Holds a 180 g battery pack down in its cradle, also with the robot upside down, and comes off by hand from above. Datum: the cradle's ledge below the pack's middle line, x toward the robot's side wall, which stands at 14.5; mm.

- Pack: 25 wide, 105 long, its top at z 36. A foam pad of 18 × 58 × 3, squeezed to 2, lies between pack and strap.
- The ledge runs from x −29 to the pack, 60 long.
- Two nuts stand 1.5 above the ledge, 6.3 across, at (−24, −20) and (−24, 0).
- One M4 thumb screw goes down at (−24, 20) into the tray.
- Cradle tabs, 17 wide at y ±41, stand close beside the pack on the same side.
- 300 a year.

There is room to fasten on one side of the pack only, so the strap is a Z: a foot on the ledge, an upright and a top that reaches over the pack. I cut it from 1.5 mm aluminium 5052 and bend it twice.

The underside of the top is at 38 mm, which leaves the 2 mm that the foam needs. The top ends at x 10, beyond the foam pad's edge. The upright stands 2 mm from the pack. A length of 60 mm fits between the cradle's tabs, which are 65 mm apart.

A single screw would let the strap swing. Two 7 mm holes in the foot therefore drop over the standing nuts and locate it, and one thumb screw through a 4.5 mm hole is enough. Upside down, the pack's 1.8 N barely loads the sheet. Free corners have a 2 mm radius and the part is tumbled, since hands work beside it.

CAD program (FreeCAD, mm):

```python
"""Battery strap."""

import FreeCAD as App
import Part
from FreeCAD import Vector

M4_CLEAR = 4.5
PACK_WIDTH = 25
PACK_HEIGHT = 34
FOAM_THICK = 3
FOAM_SQUEEZE = 1
PACK_GAP = FOAM_THICK - FOAM_SQUEEZE
CRADLE_SHEET = 1.5  # also the inside radius of its bends
STRAP_LENGTH, STRAP_FOOT, STRAP_TOP, STRAP_R = 60, 14.5, 26, 2
STRAP_HOLE_X, STRAP_SCREW_Y, CRADLE_SCREW_YS = -24, 20, (-20, 0)
STRAP_LOCATOR_D = 7  # the strap's foot drops over the cradle's nuts
PACK_SIDE = -PACK_WIDTH / 2 - PACK_GAP
STRAP_HEIGHT = PACK_HEIGHT + 2 * PACK_GAP + CRADLE_SHEET
CRADLE_HOLES = [(STRAP_HOLE_X, y) for y in CRADLE_SCREW_YS]


def edges_at(shape, centres):
    """The edges of the shape whose middles are at the given points."""
    return [e for e in shape.Edges if any(e.CenterOfMass.distanceToPoint(c) < 1e-3 for c in centres)]


def strap_holes(depth):
    holes = [Part.makeCylinder(STRAP_LOCATOR_D / 2, depth, Vector(x, y, 0)) for x, y in CRADLE_HOLES]
    holes.append(Part.makeCylinder(M4_CLEAR / 2, depth, Vector(STRAP_HOLE_X, STRAP_SCREW_Y, 0)))
    return holes


t = CRADLE_SHEET
foot_end = PACK_SIDE - STRAP_FOOT
top_end = PACK_SIDE - t + STRAP_TOP
points = [
    (foot_end, 0),
    (PACK_SIDE, 0),
    (PACK_SIDE, STRAP_HEIGHT - t),
    (top_end, STRAP_HEIGHT - t),
    (top_end, STRAP_HEIGHT),
    (PACK_SIDE - t, STRAP_HEIGHT),
    (PACK_SIDE - t, t),
    (foot_end, t),
]
section = Part.makePolygon([Vector(x, -STRAP_LENGTH / 2, z) for x, z in points + points[:1]])
strap = Part.Face(section).extrude(Vector(0, STRAP_LENGTH, 0))

# the bends, inside and outside
inside = [Vector(PACK_SIDE - t, 0, t), Vector(PACK_SIDE, 0, STRAP_HEIGHT - t)]
outside = [Vector(PACK_SIDE, 0, 0), Vector(PACK_SIDE - t, 0, STRAP_HEIGHT)]
strap = strap.makeFillet(t, edges_at(strap, inside))
strap = strap.makeFillet(2 * t, edges_at(strap, outside))

# the corners of both ends
ends = [
    Vector(x, y, z)
    for x, z in ((foot_end, t / 2), (top_end, STRAP_HEIGHT - t / 2))
    for y in (-STRAP_LENGTH / 2, STRAP_LENGTH / 2)
]
strap = strap.makeFillet(STRAP_R, edges_at(strap, ends))
strap = strap.cut(strap_holes(t))

result = strap
Part.show(result)
```
